A robot stands on a steel plate carried by four leaning legs. This beam joins two of the legs directly under the plate. Sizes are from the point midway between the legs, at the plate's underside.

- Legs: 140 mm square tubes. Their inner faces are 397.5 mm from the middle at plate level and lean outward by 7° on the way down. The beam is welded between them.
- The plate rests on the beam and is welded to it.
- Load in an emergency stop: 47 kN down or 41 kN up, 314 mm to either side of the middle.
- A 10 mm gusset stiffens the corner under each end.
- Hosed down; no water may collect inside.
- Nothing limits the depth below the plate.
- 1,000 a year.

The load lands close to the legs, so the beam bends little: 47 kN × 83 mm = 3.9 kN m at most. A hollow section 160 mm high, 120 mm wide and 5 mm thick, with rounded corners, has a section modulus of 120,000 mm³, which gives 33 MPa. Plain S235 is ample, and the closed shape also resists twisting.

The width of 120 mm covers the flat of the leg's face, so the side welds fill the grooves beside its rounded corners. Both ends are sawn at 7°, so they lie flat on the leaning legs. The beam is therefore 795 mm long at the top and 834 mm at the bottom. Welding all round the ends closes the tube against water.

Sawing is the only shaping it needs. There are no holes, as everything that meets the beam is welded on.

The part in build123d (millimetres):

```python
"""Beam.

It is drawn lying along Z from one end, with X up and the origin at mid-height.
The plate's underside is at X = 80, and the point midway between the legs at Z = 407.3.
"""

import math
from types import SimpleNamespace as Sizes
from build123d import *

ADD, CUT, KEEP = Mode.ADD, Mode.SUBTRACT, Mode.INTERSECT
STAND = Sizes(top=(1110, 900, 25), floor=(1480, 1240, 25), window=(770, 460), anchors=[(x, y) for y in (-560, 560) for x in (-660, -220, 220, 660)],
              leg=(140, 6), splay=7, leg_x=468, leg_y=360, pin_d=16, pad=(96, 180, 5), pad_r=444,
              beam=(120, 160, 5), tie=(100, 160, 5), gusset_t=10, knee=(205, 185), front=(100, 185), rear=(160, 320),
              duct=(50, 80, 2), duct_top=1160, duct_run=280, stay=(5, 40, 130), stays=(330, 690))


def up(z, x=0, y=0):
    return Plane((x, y, z), (1, 0, 0), (0, 0, 1))


def right(y, x=0, z=0):
    return Plane((x, y, z), (1, 0, 0), (0, -1, 0))


def grid(a, b, centre=(0, 0)):
    return [(centre[0] + i * a / 2, centre[1] + j * b / 2) for i, j in ((-1, -1), (1, -1), (1, 1), (-1, 1))]


def oblong(a, b, r=0, centre=(0, 0)):
    return [(*p, r) for p in grid(a, b, centre)]


def outline(plane, corners):
    """A face inside the corners (x, y) or (x, y, radius), looking along the plane's normal."""
    points, path = [Vector(*c[:2]) for c in corners], []
    for k, corner in enumerate(corners):
        p, r = points[k], corner[2] if len(corner) > 2 else 0
        a, b = (points[k - 1] - p).normalized(), (points[(k + 1) % len(points)] - p).normalized()
        half = math.radians(a.get_angle(b)) / 2
        path.append([p + a * (r / math.tan(half)), p + (a + b).normalized() * (r / math.sin(half) - r), p + b * (r / math.tan(half))] if r else [p])
    edges = []
    for here, there in zip(path, path[1:] + path[:1]):
        if len(here) == 3:
            edges.append(Edge.make_three_point_arc(*here))
        if (here[-1] - there[0]).length > 1e-6:
            edges.append(Edge.make_line(here[-1], there[0]))
    face = Face(Wire(edges))
    return plane * (face if face.normal_at().Z > 0 else -face)


def pad(plane, corners, height, mode=ADD, draft=0):
    """Extrudes an outline; a negative height goes behind the plane."""
    if height < 0:
        plane, corners = Plane(plane.origin, plane.x_dir, -plane.z_dir), [(c[0], -c[1], *c[2:]) for c in corners]
    if sum(a[0] * b[1] - a[1] * b[0] for a, b in zip(corners, corners[1:] + corners[:1])) < 0:
        corners = corners[::-1]
    return extrude(outline(plane, corners), abs(height), taper=draft, mode=mode)


SPLAY = math.tan(math.radians(STAND.splay))
LEG_INSIDE = STAND.leg_x - STAND.leg[0] / 2 * math.hypot(1, SPLAY)  # x of a leg's inner face under the top plate
BEAM_L = 2 * LEG_INSIDE + STAND.beam[1] * SPLAY


def tube(w, h, wall, length, start=0, end=0):
    """A hollow section along Z; each end is mitred about Y by its angle."""
    with BuildPart() as p:
        pad(up(-w), oblong(w, h, 2 * wall), length + 2 * w)
        pad(up(-w), oblong(w - 2 * wall, h - 2 * wall, wall), length + 2 * w, CUT)
        a, b = (w * math.tan(math.radians(angle)) for angle in (start, end))
        pad(right(h), [(-w, -a), (w, a), (w, length + b), (-w, length - b)], 2 * h, KEEP)
    return p.part


BEAM = (STAND.beam[1], STAND.beam[0], STAND.beam[2], BEAM_L, STAND.splay, -STAND.splay)

result = tube(*BEAM)
```
